A 5 kg sweeper hangs under a robot's frame from two supports, one on each side, so four supports are made a year. Each fixes to the outer face of a frame rail, whose slot for M6 screws runs 247 mm above the ground, with the rail's lower edge at 232 mm. The sweeper offers two M6 threads facing down, 80 mm apart along the rail, 24 mm above the ground and 69 mm inward from the rail's face. Brushes wear, so the sweeper's height must adjust by at least 6 mm up and down, and jolts can triple its weight. Beside the rail, a swivelling castor leaves 45 mm ahead of the support's middle; it sweeps up to 49 mm inward from the rail's face. Wet grit is normal.

The path runs down the rail's face and then inward under the sweeper, which is one bend in a strip. I cut it by laser from 4 mm 5052-H32 sheet, bend it at an inner radius of 4 mm and paint it against wet grit.

The upright leg is 58 mm wide, inside the castor's limit. The foot widens to 100 mm, because its two screws stand 80 mm apart. It does so only from 55 mm inward of the rail's face, where the castor doesn't reach. Two upright slots, 42 mm long and 42 mm apart, take the rail's screws. They let the sweeper go down by 8.7 mm and up by more than that.

A jolt puts 75 N on each strap, 71 mm from the leg's middle: 5.3 N m. Across the slots 45 mm of width is left, so the stress is about 45 MPa. At rest the foot sinks by at most 1.4 mm, which the height setting takes up. The foot's underside is 20 mm above the ground, so thicker sheet would cost ground clearance.

The part in CadQuery (millimetres):

```python
"""Sweeper strap. x runs outward from the rail's face, and z up from the ground. The slots set the sweeper's height, by at least 6 mm either way."""

import cadquery as cq

WIDTH = 510
SIDE = WIDTH / 2
LOW_Z = 247
M6_FREE = 6.6
THICK = 4
SILL = 24
STRAP_W = 58
STRAP_SLOTS = 42
STRAP_FOOT = 186
STRAP_SCREWS = 80


def bent(x0, z0, top, thickness, width):
    """Sheet from x0 along the top of z0, then up the rail's face, bent at an inner radius of one thickness."""
    return (
        cq.Workplane("XZ")
        .moveTo(x0, z0 - thickness)
        .lineTo(-thickness, z0 - thickness)
        .tangentArcPoint((thickness, z0 + thickness), relative=False)
        .lineTo(thickness, top)
        .lineTo(0, top)
        .lineTo(0, z0 + thickness)
        .radiusArc((-thickness, z0), thickness)
        .lineTo(x0, z0)
        .close()
        .extrude(width / 2, both=True)
    )


strap = bent(STRAP_FOOT - 14 - SIDE, SILL, 265, THICK, STRAP_W)

# the foot widens under the sweeper
foot = (
    cq.Workplane("XY", origin=(STRAP_FOOT - SIDE, 0, SILL - THICK))
    .rect(28, STRAP_SCREWS + 20)
    .extrude(THICK)
    .edges("|Z")
    .fillet(6)
)

slots = (
    cq.Workplane("YZ")
    .pushPoints([(s * STRAP_SLOTS / 2, LOW_Z - 9) for s in (-1, 1)])
    .slot2D(42, M6_FREE, 90)
    .extrude(THICK)
)

screws = (
    cq.Workplane("XY", origin=(STRAP_FOOT - SIDE, 0, SILL - THICK))
    .pushPoints([(0, s * STRAP_SCREWS / 2) for s in (-1, 1)])
    .circle(M6_FREE / 2)
    .extrude(THICK)
)

result = strap.union(foot).cut(slots).cut(screws)
```
